Two drone batteries, together 129 wide, 205 long and 114 high on their pad, are strapped to a tray and need a guard that lets their heat out; 60 a year, in salt air. From the tray's centre, nose to −y, M3 bolts stand at (±90, ±35), (±90, ±100), (−62, −119), (0, −119) and (62, −119). Four 8 mm posts at (±74, ±72) rise through it to the hub, 153 mm above the tray. The rear stays open for a hatch whose inner face is at y = 113.2 and whose two hooks, 14 × 1, drop into the top at x = ±56, y = 99.7, and a key must still reach the arm screws above, at 106 and 128 from the centre and 16 either side of lines 60° apart from +x.

The straps carry the batteries, so this is a guard and can be thin. I fold it from one 1 mm sheet of 5052, which bends without cracking and stands salt air well. Top, front and two sides come from one laser-cut blank, with 12 mm flanges turned outward for the eleven bolts. No corner needs welding.

Without its flanges it measures 166 × 224 × 139 mm, which leaves 14 mm under the hub for the hooks and for fingers. The walls are filled with slots at 45°, 5.5 mm wide and up to 40 mm long. Rows 12 mm apart leave 6.5 mm strips, and their slant braces the wall.

The roof has 8.4 mm holes for the posts, 17 × 3 mm slots for the hooks and twelve 9 mm holes under the arm screws, for the key. Four of these sit 3.9 mm inboard of their screws, clear of the bends, and need a ball-ended key. Reliefs at the corners, where two bends meet, keep the sheet from tearing.

The model, in build123d:

```python
"""Battery cage. z = 0 is the tray."""

import math
from build123d import *

ARMS = 6
ARM_ANGLES = [360 / ARMS * k for k in range(ARMS)]
CLEAR = {2.5: 2.9, 3: 3.4, 4: 4.5}  # clearance holes, ISO 273


def four(x, y):
    return [(x, y), (-x, y), (-x, -y), (x, -y)]


def pairs(xs, y):
    return [(x, side * y) for x in xs for side in (1, -1)]


def swung(point, angle):
    """A point of the plan, turned about the origin."""
    c, s = math.cos(math.radians(angle)), math.sin(math.radians(angle))
    return (point[0] * c - point[1] * s, point[0] * s + point[1] * c, *point[2:])


ROOT_R = 100
ROOT_HOLES = pairs((6, 28), 16)
CAGE_W, CAGE_L, CAGE_H, CAGE_T, CAGE_FLANGE = 166, 224, 139, 1, 12
CAGE_SIDE_BOLTS, CAGE_FRONT_BOLTS, CAGE_BOLT_OUT = (-100, -35, 35, 100), (-62, 0, 62), 7
CAGE_BOLTS = [*[(side * (CAGE_W / 2 + CAGE_BOLT_OUT), y) for side in (1, -1) for y in CAGE_SIDE_BOLTS], *[(x, -CAGE_L / 2 - CAGE_BOLT_OUT) for x in CAGE_FRONT_BOLTS]]
SLOT_W, SLOT_PITCH, SLOT_L, SLOT_BRIDGE = 5.5, 12, 40, 5
FRONT_FIELD, SIDE_FIELD = (138, 118), (198, 118)
CORNER_GAP = 0.2
RELIEF = 4
HATCH_LIP = 14
HOOK_X = 56
HOOK_SLOT = (17, 3)
KEY_WAY_D, KEY_WAY_X = 9, 74  # holes in the roof, under the arms' screws
POSTS = four(74, 72)
POST_HOLE = 8.4
UNDER = (Align.CENTER, Align.CENTER, Align.MAX)
CUT = Mode.SUBTRACT


def outline(corners, plane=Plane.XY):
    """A polygon of corners (x, y) or (x, y, radius)."""
    with BuildSketch(plane) as sketch:
        with BuildLine():
            Polyline([c[:2] for c in corners], close=True)
        make_face()
        for x, y, r in (c for c in corners if len(c) > 2):
            fillet(sketch.vertices().sort_by_distance((x, y, 0))[0], r)
    return sketch.sketch


def drilled(d, depth):
    Cylinder(d / 2, depth, align=UNDER, mode=CUT)


def level(points, z):
    return Locations([(x, y, z) for x, y in points])


ROOT_SCREWS = [swung((ROOT_R + x, y), a) for a in ARM_ANGLES for x, y in ROOT_HOLES]


def vent_slots(field, lean):
    """Staggered slots at 45 degrees that fill a field about the origin: the two centres of each. lean 1 rises to the right."""
    w, h, slots = field[0] / 2 - SLOT_W / 2, field[1] / 2 - SLOT_W / 2, []
    step, root = SLOT_L + SLOT_BRIDGE, math.sqrt(2)
    for row in range(-12, 13):
        v = row * SLOT_PITCH
        low, high = max(-w * root + v, -h * root - v), min(w * root + v, h * root - v)
        for k in range(-5, 5):
            start = (k + row % 2 / 2) * step + (SLOT_BRIDGE + SLOT_W) / 2
            a, b = max(start, low), min(start + SLOT_L - SLOT_W, high)
            if b - a > 2:
                slots.append([(lean * (u - v) / root, (u + v) / root) for u in (a, b)])
    return slots


def vents(slots, plane):
    with BuildSketch(plane) as sketch:
        add([Pos((a[0] + b[0]) / 2, (a[1] + b[1]) / 2) * SlotCenterToCenter(math.dist(a, b), SLOT_W, math.degrees(math.atan2(b[1] - a[1], b[0] - a[0])), mode=Mode.PRIVATE) for a, b in slots])
    return sketch.sketch


def folded(points, t, plane):
    """The section of a strip t thick, bent square with an inside radius of t; points lie on its middle line."""
    ways = [(Vector(b) - Vector(a)).normalized() for a, b in zip(points, points[1:])]
    sides = []
    for side in (1, -1):
        corners = []
        for k, p in enumerate(points):
            near = ways[max(k - 1, 0):k + 1]
            q = Vector(p) + sum((Vector(-w.Y, w.X) for w in near), Vector()) * (side * t / 2)
            corners.append((q.X, q.Y, t if near[0].cross(near[1]).Z * side > 0 else 2 * t) if len(near) == 2 else (q.X, q.Y))
        sides.append(corners)
    return outline(sides[0] + sides[1][::-1], plane)


def hood(width, length, height, t, flange, relief):
    """Top, front and sides of one sheet, open at the rear, with flanges bent outward on z = 0."""
    x, y, top = (width - t) / 2, (length - t) / 2, height - t / 2
    foot_x, foot_y = width / 2 + flange, length / 2 + flange
    with BuildPart() as part:
        hat = folded([(-foot_x, t / 2), (-x, t / 2), (-x, top), (x, top), (x, t / 2), (foot_x, t / 2)], t, Plane.XZ.offset(-length / 2))
        extrude(hat, amount=length - relief, dir=(0, -1, 0))
        extrude(folded([(relief - length / 2, top), (-y, top), (-y, t / 2), (-foot_y, t / 2)], t, Plane.YZ), amount=width / 2 - relief, both=True)
        with Locations([(side * x, (relief - length) / 2, height / 2) for side in (1, -1)]):  # the walls reach on to close the corners
            Box(t, relief, height - 2 * relief)
        with Locations((0, -y, height / 2)):
            Box(width - 2 * t - 2 * CORNER_GAP, t, height - 2 * relief)
        with level(CAGE_BOLTS, t):
            drilled(CLEAR[3], t)
    return part.part


HATCH_Y = CAGE_L / 2 + CAGE_T + CORNER_GAP  # its inner face
HOOK_SLOTS = [(side * HOOK_X, HATCH_Y - HATCH_LIP + CAGE_T / 2) for side in (1, -1)]
KEY_WAYS = [(max(-KEY_WAY_X, min(x, KEY_WAY_X)), y) for x, y in ROOT_SCREWS if abs(x) < CAGE_W / 2 and abs(y) < CAGE_L / 2]


def cage_roof_openings():
    with BuildSketch() as sketch:
        for points, d in ((POSTS, POST_HOLE), (KEY_WAYS, KEY_WAY_D)):
            with Locations(points):
                Circle(d / 2)
        with Locations(HOOK_SLOTS):
            RectangleRounded(*HOOK_SLOT, 0.5)
    return sketch.sketch


t = CAGE_T
with BuildPart() as part:
    add(hood(CAGE_W, CAGE_L, CAGE_H, t, CAGE_FLANGE, RELIEF))
    extrude(vents(vent_slots(SIDE_FIELD, 1), Plane((0, 0, CAGE_H / 2), (0, 1, 0), (1, 0, 0))), amount=CAGE_W, both=True, mode=CUT)
    extrude(vents(vent_slots(FRONT_FIELD, -1), Plane((0, (t - CAGE_L) / 2, CAGE_H / 2), (1, 0, 0), (0, -1, 0))), amount=t, both=True, mode=CUT)
    extrude(Plane.XY.offset(CAGE_H) * cage_roof_openings(), amount=-t, mode=CUT)

result = part.part
```
